- Cross shaft in a robot's wrist: it takes torque from a bevel gear and passes it to a large spur gear.
- Datum: the point where the bevel gears' axes cross; distances run outward along the shaft.
- Bevel gear: keyed bore of 15 mm, for a 5 mm key; its hub ends at 48 mm, and its teeth bear about 33 mm from the datum, on a radius of 33 mm. It is fitted from inside.
- Two double-row ball bearings, 15 x 35 x 16 mm, fill 64 to 96 mm. A loose spacer fills the gap to the bevel.
- Spur gear: module 2, 83 teeth, from 106 to 118 mm, at a centre distance of 108 mm.
- A cover's inner face lies at 121 mm. The shaft goes in from that side.
- 13.6 N m at peak, 2,060 rpm, both ways, in grease.
- 1,000 a year.

Only 3 mm are free beyond the large gear, so there is no room for a nut or screw to hold a separate pinion. I cut the teeth on the shaft itself.

The centre distance gives 2 × 108 / 2 - 83 = 25 teeth. They run from 105 to 118 mm, 1 mm wider than the mate. The tooth force is 13.6 / 0.025 = 544 N, about 67 MPa at the roots.

Both gears overhang the bearings, the bevel further. Its 13.6 / 0.033 = 412 N, over 39 mm to the inner bearing's middle, bends the 15 mm shaft with 16 N m, or 49 MPa. Torsion adds 20 MPa. Hardened 42CrMo4 carries both easily.

A 21 mm collar between teeth and bearing is the shoulder for the bearing's inner ring. At the other end a key seat, 12 mm long and 3 mm deep, lies under the bevel's hub.

The blank is turned, its key seat milled, the teeth hobbed and hardened, and the journal ground last to a light press fit.

CAD program (build123d, mm):

```python
"""Long pinion."""

import math
from collections import namedtuple
from functools import cache
from build123d import *

Cut = namedtuple("Cut", "kind way level at size depth core", defaults=[0])
Turned = namedtuple("Turned", "outside inside threads grooves mouths ramps", defaults=[(), (), (), (), ()])
Teeth = namedtuple("Teeth", "module count z0 z1")
WAYS = {"+X": (1, 0, 0), "-X": (-1, 0, 0), "+Y": (0, 1, 0), "-Y": (0, -1, 0), "+Z": (0, 0, 1), "-Z": (0, 0, -1)}
ACROSS = {"+X": "+Y", "-X": "-Y", "+Y": "-X", "-Y": "+X", "+Z": "+X", "-Z": "-X"}


def spot(way, level, a=0, b=0):
    return Vector({"X": (level, a, b), "Y": (a, level, b), "Z": (a, b, level)}[way[-1]])


def facing(way, level, a=0, b=0):
    """The place on a face whose z points the way that the face looks."""
    return Plane(spot(way, level, a, b), WAYS[ACROSS[way]], WAYS[way]).location


def polar(r, angle, a=0, b=0):
    return a + r * math.cos(math.radians(angle)), b + r * math.sin(math.radians(angle))


def oblong(a0, a1, b0, b1, r=0):
    """An outline is a list of corners (a, b), or (a, b, radius)."""
    return [(a0, b0, r), (a1, b0, r), (a1, b1, r), (a0, b1, r)]


def disc(r, a=0, b=0):
    return oblong(a - r, a + r, b - r, b + r, r)


PITCH = {3: 0.5, 4: 0.7, 5: 0.8, 6: 1, 8: 1.25, 10: 1.5, 12: 1.75, 16: 2, 20: 2.5}
TAP_DRILL = {3: 2.5, 4: 3.3, 5: 4.2, 6: 5, 8: 6.8, 10: 8.5, 12: 10.2, 16: 14, 20: 17.5}
FIT_K5 = 0.01
KEY = 5
KEY_LENGTH = 12
KEY_SEAT = 3
LEAD_IN = 0.5
BACKLASH = 0.12
MOUTH, MOUTH_ANGLE = 2, 30  # length and angle of a bore's long lead-in; this shaft has none
MOUTH_FLARE = MOUTH * math.tan(math.radians(MOUTH_ANGLE))
RAMP = (2, 3.5)  # rise and length of the lead-in for a seal's lip, DIN 3760
MODULE = 2


def key_seats(d, places, length=KEY_LENGTH):
    return [Cut("pocket", "+X", d / 2, oblong(-KEY / 2, KEY / 2, z - length / 2, z + length / 2, KEY / 2), 0, KEY_SEAT) for z in places]


DEEP_FACE = 96
PINION_JOURNAL = 15 + FIT_K5
LONG_TEETH = Teeth(MODULE, 25, 105, 118)
LONG_PINION, LONG_KEY = Turned([34, (PINION_JOURNAL, DEEP_FACE), (21, 105), (54, 118)]), 42
LONG_PINION_CUTS = key_seats(PINION_JOURNAL, [LONG_KEY])


def corners(outline):
    """For each corner: where its arc starts, the arc's middle, where it ends, and its radius (negative if it turns right)."""
    arcs = []
    for before, here, after in zip(outline[-1:] + outline[:-1], outline, outline[1:] + outline[:1]):
        p, r = Vector(*here[:2]), here[2] if len(here) == 3 else 0
        back, on = (Vector(*before[:2]) - p).normalized(), (Vector(*after[:2]) - p).normalized()
        half = math.acos(back.dot(on)) / 2
        reach = r / math.tan(half)
        arcs.append((p + back * reach, p + (back + on).normalized() * (r / math.sin(half) - r), p + on * reach, math.copysign(r, on.cross(back).Z)))
    return arcs


def sketch(outline, axis="Z", level=0):
    arcs = corners(outline)
    with BuildSketch({"X": Plane.YZ.offset(level), "Y": Plane.XZ.offset(-level), "Z": Plane.XY.offset(level)}[axis]) as drawn:
        with BuildLine():
            for (start, middle, end, r), following in zip(arcs, arcs[1:] + arcs[:1]):
                if r:
                    ThreePointArc(start, middle, end)
                if (following[0] - end).length > 1e-4:
                    Line(end, following[0])
        make_face()
    return drawn.sketch


def prism(outline, lo, hi, axis="Z", mode=Mode.ADD):
    return extrude(sketch(outline, axis, lo), hi - lo, dir=WAYS["+" + axis], mode=mode)


def spun(profile, mode=Mode.ADD):
    """An outline of (radius, z), turned about z."""
    return revolve(sketch(profile, "Y"), Axis.Z, mode=mode)


def contour(steps, inside=False, teeth=None, mouths=(), ramps=()):
    """The (radius, z) line of turned steps, with a lead-in on each free edge but those of teeth."""
    out = -1 if inside else 1
    line, z, rows = [], steps[0], steps[1:]
    for k, (d, end) in enumerate(rows):
        r = d / 2
        plain = d and not (teeth and d == teeth.module * (teeth.count + 2))
        first, last = (plain and (j in (-1, len(rows)) or out * (d - rows[j][0]) > 3 * LEAD_IN) for j in (k - 1, k + 1))
        rise, length = RAMP if z in ramps else (LEAD_IN, LEAD_IN)
        line += [(r - out * rise, z), (r, z + length)] if first else [(r, z)]
        line += [(r, end - LEAD_IN), (r - out * LEAD_IN, end)] if last else [(r, end)]
        z = end
    if "-Z" in mouths:
        line[:2] = [(line[1][0] + MOUTH_FLARE, steps[0]), (line[1][0], steps[0] + MOUTH)]
    if "+Z" in mouths:
        line[-2:] = [(r, z - MOUTH), (r + MOUTH_FLARE, z)]
    return line


def turn(shape, teeth=None):
    """With teeth, the body inside their rim."""
    outside = contour(shape.outside, teeth=teeth, ramps=shape.ramps)
    inside = contour(shape.inside, True, mouths=shape.mouths) if shape.inside else [(0, outside[0][1]), (0, outside[-1][1])]
    if teeth:
        outside = [(min(r, teeth.module * (teeth.count / 2 - 2)), z) for r, z in outside]
    spun(outside + inside[::-1])
    for d, z0, z1 in shape.grooves:
        spun(oblong(d / 2, max(r for r, z in outside) + 1, z0, z1), Mode.SUBTRACT)


def drill_depth(cut):
    """How deep a hole has its full diameter: taps and reamers need room below their work."""
    return cut.depth + (3 * PITCH[cut.size] if cut.kind == "tap" else 2 if cut.kind == "ream" else 0)


def drill_size(cut):
    return TAP_DRILL[cut.size] if cut.kind == "tap" else cut.size - (0.2 if cut.size <= 13 else 0.5) if cut.kind == "ream" else cut.size


def machine(cuts):
    """face: takes depth of stock off above the level, over a diameter or (width, height); pocket: sinks the outline in at;
    seat: a fitting bore with a lead-in; mouth: its long lead-in; groove: in its wall; bore and spot: flat-bottomed; drill, ream and tap: holes with the drill's point;
    bevel: 45 degrees along a straight edge, with the metal on its right."""
    milled, holes = [], []
    for cut in cuts:
        out = 1 if cut.way[0] == "+" else -1
        if cut.kind == "face":
            milled += [prism(face_outline(cut, *p), cut.level, cut.level + out * cut.depth, cut.way[1], Mode.PRIVATE) for p in cut.at]
        elif cut.kind == "pocket":
            milled.append(prism(cut.at, cut.level, cut.level - out * cut.depth, cut.way[1], Mode.PRIVATE))
        elif cut.kind == "bevel":
            start, end = (spot(cut.way, cut.level, *p) for p in cut.at)
            wedge = prism([(0, -cut.depth), (0, 0), (-cut.depth, 0)], 0, (end - start).length, mode=Mode.PRIVATE)
            milled.append(Plane(start, Vector(WAYS[cut.way]).cross(end - start), end - start).location * wedge)
        else:
            (milled if cut.kind in ("seat", "bore", "spot") else holes).extend(hole_bodies(cut))
    for bodies in (milled, holes):
        if bodies:
            add(bodies, mode=Mode.SUBTRACT)


def face_outline(cut, a, b):
    return oblong(a - cut.size[0] / 2, a + cut.size[0] / 2, b - cut.size[1] / 2, b + cut.size[1] / 2) if isinstance(cut.size, tuple) else disc(cut.size / 2, a, b)


def hole_bodies(cut):
    r = cut.size / 2
    wall = [(r + LEAD_IN, 0), (r, -LEAD_IN), (r, -cut.depth)] if cut.kind == "seat" else [(r + MOUTH_FLARE * (cut.kind == "mouth"), 0), (r, -cut.depth)]
    if cut.kind == "tap":
        wall += [(drill_size(cut) / 2, -cut.depth), (drill_size(cut) / 2, -drill_depth(cut))]
    if cut.kind == "ream":
        wall[-1:] = [(r, -drill_depth(cut)), (drill_size(cut) / 2, -drill_depth(cut))]
    tip = 0.3 * drill_size(cut) if cut.kind in ("drill", "tap", "ream") else 0
    hole = spun([(0, 0), *wall, (0, wall[-1][1] - tip)], Mode.PRIVATE)
    return [facing(cut.way, cut.level, *p) * hole for p in cut.at]


def tooth_angle(module, count, r):
    """Half the angle that an involute tooth of 20 degrees takes up at radius r."""
    pitch, pressure = module * count / 2, math.radians(20)
    here = math.acos(min(pitch * math.cos(pressure) / r, 1))
    return math.degrees((math.pi * module / 2 - BACKLASH) / (2 * pitch) + math.tan(pressure) - pressure - math.tan(here) + here)


def hob(teeth):
    """The rim of a spur gear; a tooth stands on +x."""
    m, count = teeth.module, teeth.count
    pitch = m * count / 2
    root, tip = pitch - 1.25 * m, pitch + m
    foot = max(pitch * math.cos(math.radians(20)), root + 0.4 * m)
    flank = [(root, tooth_angle(m, count, foot) + math.degrees(0.1 * m / root))] + [(r, tooth_angle(m, count, r)) for r in (foot, (foot + tip) / 2, tip)]
    rising, falling = [polar(r, -a) for r, a in flank], [polar(r, a) for r, a in flank]
    with BuildLine(mode=Mode.PRIVATE) as tooth:
        Line(*rising[:2])
        ThreePointArc(*rising[1:])
        Line(rising[3], falling[3])
        ThreePointArc(*falling[1:])
        Polyline(falling[1], falling[0], polar(root, 360 / count - flank[0][1]))
    with BuildSketch(Plane.XY.offset(teeth.z0)) as rim:
        add(Face(Wire([edge.rotate(Axis.Z, 360 * k / count) for k in range(count) for edge in tooth.edges()]), [Wire.make_circle(pitch - 2.5 * m)]))
    extrude(rim.sketch, teeth.z1 - teeth.z0, dir=(0, 0, 1))


@cache
def make_long_pinion():
    with BuildPart() as pinion:
        turn(LONG_PINION, LONG_TEETH)
        machine(LONG_PINION_CUTS)
        hob(LONG_TEETH)
    return pinion.part


result = make_long_pinion()
```
